This arm turns a throttle shaft and carries its sensor magnet. Heights run up from the shaft's lower end, x and y from its axis. The 10 mm shaft has a 4 mm cross hole at height 5, which runs at 75 degrees when the arm is at rest, and a bearing face at 13.2. A 12-tooth gear (module 1, 20 degrees, shift +0.3) stands 28.5 mm away at 24 degrees, from -3 to 4.8; the wheel below it reaches within 5.6 mm of the axis. The 4 mm cube magnet lies centred from -7.8 to -3.8. From rest the arm turns clockwise to a housing lug at -75 degrees, 16 mm out, and 7 degrees back against a flat plunger at (-8.4, 16), height 2, pushing with 41 N. A return spring of 1.5 mm wire and 20.5 mm bore hooks in with 0.34 Nm; at rest its leg points outward at 60 degrees, on a line 3 mm to the clockwise side of the axis, and ends 17 mm out. Stall torque is 2.06 Nm; -40 to 140 °C; 200,000 a year.

At 28.5 mm from a 12-tooth gear, module 1 gives 45 teeth on the full circle. The travel of 82 degrees uses just over ten pitches, so 13 teeth are enough and the rest of the circle is left out.

I mould it in PPS-GF40, which keeps useful strength at 140 °C, straight onto shaft and magnet. Plastic fills the cross hole: 2.06 Nm across 10 mm is 206 N on each 12.6 mm² end, or 16 MPa. The teeth are 7 mm wide with rounded roots, and the body behind them is pocketed to a 2 mm web to avoid thick sections.

The magnet sits in a 9.6 mm nose that clears the wheel by 0.8 mm. Six ribs on a 19 mm circle centre the spring, and a slot takes its leg. The plunger meets a round pad centred at x = 0, y = 16, so over 7 degrees the contact wanders only 0.12 mm. The opposite flank is the open stop.

The model, in FreeCAD:

```python
"""Sector gear. z = 0 is the underside of the teeth, 2 mm below the shaft's lower end; SECTOR_Z, LOW_BEARING_Z, SHAFT_BOTTOM and KEY_Z count from the air bore's axis, 49 mm above that end. Moulded on shaft and magnet. One flank meets the open stop, the round pad on the other the plunger; the slot takes the spring's leg."""

from math import acos, cos, degrees, pi, radians, sin, tan
import FreeCAD as App
import Part
from FreeCAD import Vector


def polar(radius, angle):
    return Vector(radius * cos(radians(angle)), radius * sin(radians(angle)), 0)


REST = 15
MODULE_2 = 1
SECTOR_TEETH = 45
SHIFT, BACKLASH, ROOT_R, IDLER_ANGLE = 0.3, 0.2, 0.4, 24  # the first three in modules
MESH_PHASE, SECTOR_ARC = 3, 104  # the sector's toothed arc starts here, so that two teeth share the blow on the closed stop
SECTOR_Z, SECTOR_H, WEB, FLANK_X = -51, 7, 2, -7.8
HUB_D, HUB_H, ARBOR_D, NOSE_D, NOSE_H, PAD_R = 15, 14.5, 19, 9.6, 6.6, 8.4
MAGNET, MAGNET_SKIN = 4, 0.8  # a cube, magnetised across the shaft once it is moulded in
LOW_BEARING, LOW_BEARING_Z = (10, 19, 5, 12.9), -35.8  # 6800
SHAFT_BOTTOM, KEY_D, KEY_Z = -49, 4, -44
LOW_JOURNAL = LOW_BEARING[0] - 0.01  # g6 sliding in the near bearing
SPRING_WIRE = 1.5
SPRING_R = 11
SPRING_START = 60
SPRING_BEND = 3
PLUNGER_Y = 16
ORIGIN, Z_AXIS = Vector(0, 0, 0), Vector(0, 0, 1)


def tapered(x0, y0, x1, y1, z0, z1, angle):
    """A rectangular prism from z0 that narrows toward z1."""
    inset = (z1 - z0) * tan(radians(angle))
    # a wedge narrows along y, so it is turned upright
    wedge = Part.makeWedge(
        x0, z0, -y1, -y1 + inset, x0 + inset,
        x1, z1, -y0, -y0 - inset, x1 - inset,
    )
    return wedge.rotated(ORIGIN, Vector(1, 0, 0), 90)


def make_shaft():
    """The shaft's low end, as far as the bearing's shoulder."""
    step = LOW_BEARING_Z + LOW_BEARING[2]
    shaft = Part.makeCylinder(LOW_JOURNAL / 2, step - SHAFT_BOTTOM, Vector(0, 0, SHAFT_BOTTOM))
    # the sector gear is moulded through it
    key = Part.makeCylinder(KEY_D / 2, 2 * LOW_JOURNAL, Vector(0, -LOW_JOURNAL, KEY_Z), Vector(0, 1, 0))
    return shaft.cut(key)


def gear(module, teeth, shift, first):
    """Involute teeth of 20 degrees with rounded roots, one of them at the angle first."""
    pitch, pressure = module * teeth / 2, radians(20)
    base, root, tip = pitch * cos(pressure), pitch + module * (shift - 1.25), pitch + module * (shift + 1)
    half = (pi / 2 + 2 * shift * tan(pressure) - BACKLASH / 2) / teeth + tan(pressure) - pressure
    foot = root + module * ROOT_R
    radii = (foot, (foot + tip) / 2, tip)
    widths = [degrees(half - tan(acos(base / r)) + acos(base / r)) for r in radii]
    land = widths[0] + degrees(module * ROOT_R / root)
    edges = []
    for k in range(teeth):
        angle = first + k * 360 / teeth
        sides = []
        for side in (-1, 1):
            involute = Part.Arc(*[polar(r, angle + side * w) for r, w in zip(radii, widths)]).toShape()
            # the root's arc leaves the flank radially
            flank = polar(1, angle + side * widths[0])
            start, end = flank * foot, polar(root, angle + side * land)
            chord = end - start
            bisector = Vector(chord).normalize() - flank
            middle = start + bisector * (chord.Length / bisector.Length**2)
            sides.append((involute, Part.Arc(start, middle, end).toShape()))
        (flank_1, root_1), (flank_2, root_2) = sides
        top = Part.makeLine(polar(tip, angle - widths[2]), polar(tip, angle + widths[2]))
        bottom = Part.makeLine(polar(root, angle + land), polar(root, angle + 360 / teeth - land))
        edges += [root_1, flank_1, top, flank_2, root_2, bottom]
    return Part.Wire(edges)


leg, root, half = -SPRING_BEND + SPRING_WIRE / 2, MODULE_2 * (SECTOR_TEETH / 2 - SHIFT - 1.25), 180 / SECTOR_TEETH

outline = gear(MODULE_2, SECTOR_TEETH, -SHIFT, IDLER_ANGLE + MESH_PHASE + half)
sector = Part.Face(outline).extrude(Vector(0, 0, SECTOR_H))
# no part of a tooth is left on either flank
for angle in (MESH_PHASE - half, MESH_PHASE + SECTOR_ARC + half):
    gap = Part.makeBox(3, 3, SECTOR_H, Vector(root - 0.1, -1.5, 0))
    sector = sector.cut(gap.rotated(ORIGIN, Z_AXIS, angle))
sector = sector.common(Part.makeBox(25 - FLANK_X, 25, SECTOR_H, Vector(FLANK_X, 0, 0)))
pad = Part.makeCylinder(PAD_R, SECTOR_H, Vector(0, PLUNGER_Y, 0)).common(
    Part.makeBox(PAD_R, 2 * PAD_R, SECTOR_H, Vector(FLANK_X - PAD_R, PLUNGER_Y - PAD_R, 0))
)
sector = sector.fuse(pad)

# the pocket narrows toward the web, so its walls are thicker there by the flare
depth = SECTOR_H - WEB
flare = depth * tan(radians(1))


def pocket_disc(radius):
    return Part.makeCone(radius - flare, radius, depth, Vector(0, 0, WEB))


def pocket_wall(x0, y0, x1, y1):
    """A wall in the pocket, with its size given at the top."""
    return tapered(x0 - flare, y0 - flare, x1 + flare, y1 + flare, WEB, SECTOR_H, 1)


leg_x, leg_y = SPRING_R + SPRING_BEND + 0.2, leg - 0.05
slot_y = leg_y - SPRING_WIRE - 0.4
pocket = (
    pocket_disc(18.8)
    .cut(pocket_wall(-25, -25, 25, 2.2))
    .cut(pocket_wall(-25, -25, FLANK_X + 2.2, 25))
    .fuse(pocket_disc(SPRING_R + 2.2))
)
for wall in (
    pocket_wall(leg_x, leg_y, leg_x + 8, leg_y + 2),
    pocket_wall(leg_x + 1, slot_y - 2, leg_x + 9, slot_y),
):
    pocket = pocket.cut(wall.rotated(ORIGIN, Z_AXIS, SPRING_START))
sector = sector.cut(pocket)

nose = Part.makeCone(NOSE_D / 2 - 0.15, NOSE_D / 2, NOSE_H, Vector(0, 0, -NOSE_H))
flange = Part.makeCylinder(SPRING_R + 1.3, WEB)
hub = Part.makeCone(HUB_D / 2, HUB_D / 2 - 0.2, HUB_H - WEB, Vector(0, 0, WEB))
hub = hub.makeFillet(0.5, [e for e in hub.Edges if e.BoundBox.ZMin > HUB_H - 0.1])

# ribs that centre the spring's coils, and windows where the mould holds the magnet
rib = tapered(HUB_D / 2 - 1, -0.9, ARBOR_D / 2, 0.9, WEB, HUB_H - 1, 0.7)
ribs = [rib.rotated(ORIGIN, Z_AXIS, k * 60) for k in range(6)]
sector = sector.multiFuse([nose, flange, hub] + ribs)
window_l, window_w = MAGNET + 2.4, 1.2
window = Part.makeBox(window_l, window_w, MAGNET_SKIN + 1.5, Vector(-window_l / 2, -window_w / 2, -NOSE_H))
sector = sector.cut(window).cut(window.rotated(ORIGIN, Z_AXIS, 90))

magnet = Part.makeBox(MAGNET, MAGNET, MAGNET, Vector(-MAGNET / 2, -MAGNET / 2, MAGNET_SKIN - NOSE_H))
sector = sector.cut(magnet)
sector = sector.cut(make_shaft().rotated(ORIGIN, Z_AXIS, -REST).translated(Vector(0, 0, -SECTOR_Z)))

result = sector.removeSplitter()
Part.show(result)
```
